A glass lens, 380 mm across and 10.8 kg, lies in a cell between two rubber gaskets. Something has to keep it there during launch.

Datum: the annular seat in the cell, facing the part.

- The seat lies in a recess 421 mm across and 9.8 mm deep. It has twelve M4 threads, 10 mm deep, on a 406 mm circle, the first at 15°.
- Inside the seat is the lens's bore of 384 mm. The upper gasket, 382 mm outside and 362 mm inside, covers the lens's rim. Both gaskets are of FKM rubber, 2 mm thick; the upper one is glued to the part.
- Before closing, the gaskets stand 0.5 mm proud of the seat in total. Closed, they must be squeezed by exactly that.
- Light passes within 362 mm; stray reflections spoil the picture.
- Launch presses the lens toward the part at 5 g. Glued to the lens is a baffle of 1.1 kg, up to 240 mm across, which stands out through the part.
- Nothing may rise out of the recess.
- Two a year.

The part is a flat ring that is drawn down onto the seat, metal to metal. With gaskets cut into pads, which are asked of their designer, the seat then sets their squeeze to within a tenth, whatever the torque on the screws. With gaskets that run all the way round, it wouldn't.

Its inside is 362, level with the free aperture, so it covers the lens's whole rim without cutting the light. Its outside is 420, half a millimetre clear of the recess all round.

At 5 g the lens and its baffle push with 580 N, or 49 N a screw. With 17.5 from the screw circle to the middle of the rim, a thickness of 4 sees about 3 MPa from that.

The gaskets push far harder. Squeezed by an eighth, rubber with a modulus of 5.5 MPa gives 0.7 MPa even if it can spread freely. On the rim's 10,500 mm² that is 7.2 kN, or 600 N a screw, and glue and friction make such wide, thin gaskets several times stiffer. Even at 600 N the ring would bow up by about 0.2 between screws that stand 106 apart, and the gaskets would lose that much of their 0.5. So the gaskets' designer is asked to make each of the two as twelve pads, 10 long and in line with the screws. The ring needs no other shape for them: each of its holes shows where an upper pad is glued. The model holds only the ring. A pad pushes with about 235 N, right beside its screw. Bent over the screw from its outer edge, a strip of the ring some 30 wide lifts by about 0.05 there, a tenth of the squeeze. With launch on top, the ring sees about 60 MPa, against a yield of 240, and each M4 pulls about 1 kN, as the ring's outer edge acts as a heel.
 Four of ring and four of screw head leave 1.8 of the recess free.

A plain ring needs only laser cutting, from aluminium 6061-T6. Twelve holes of 4.5 pass the screws. Black paint keeps its inner edge from shining into the telescope.

The model, in FreeCAD:

```python
"""Corrector retainer."""

import math
import FreeCAD as App
import Part
from FreeCAD import Vector

CLEAR = {3: 3.4, 4: 4.5, 5: 5.5, 6: 6.6, 8: 9, 10: 11}
APERTURE = 362
RETAINER_D = 420
RETAINER_T = 4
RETAINER_PCD = 406


def circle_of(diameter, count, first=0):
    turns = [math.radians(first + 360 * k / count) for k in range(count)]
    return [(diameter / 2 * math.cos(t), diameter / 2 * math.sin(t)) for t in turns]


def drill(shape, spots, d, depth, z=0):
    """Holes from height z downward."""
    return shape.cut([Part.makeCylinder(d / 2, depth, Vector(x, y, z - depth)) for x, y in spots])


RETAINER_HOLES = circle_of(RETAINER_PCD, 12, 15)  # a gasket pad is glued on in line with each
outer = RETAINER_D
inner = APERTURE
t = RETAINER_T
holes = RETAINER_HOLES
d = CLEAR[4]

piece = Part.makeCylinder(outer / 2, t).cut(Part.makeCylinder(inner / 2, t))
piece = drill(piece, holes, d, t, t)

result = piece
Part.show(result)
```
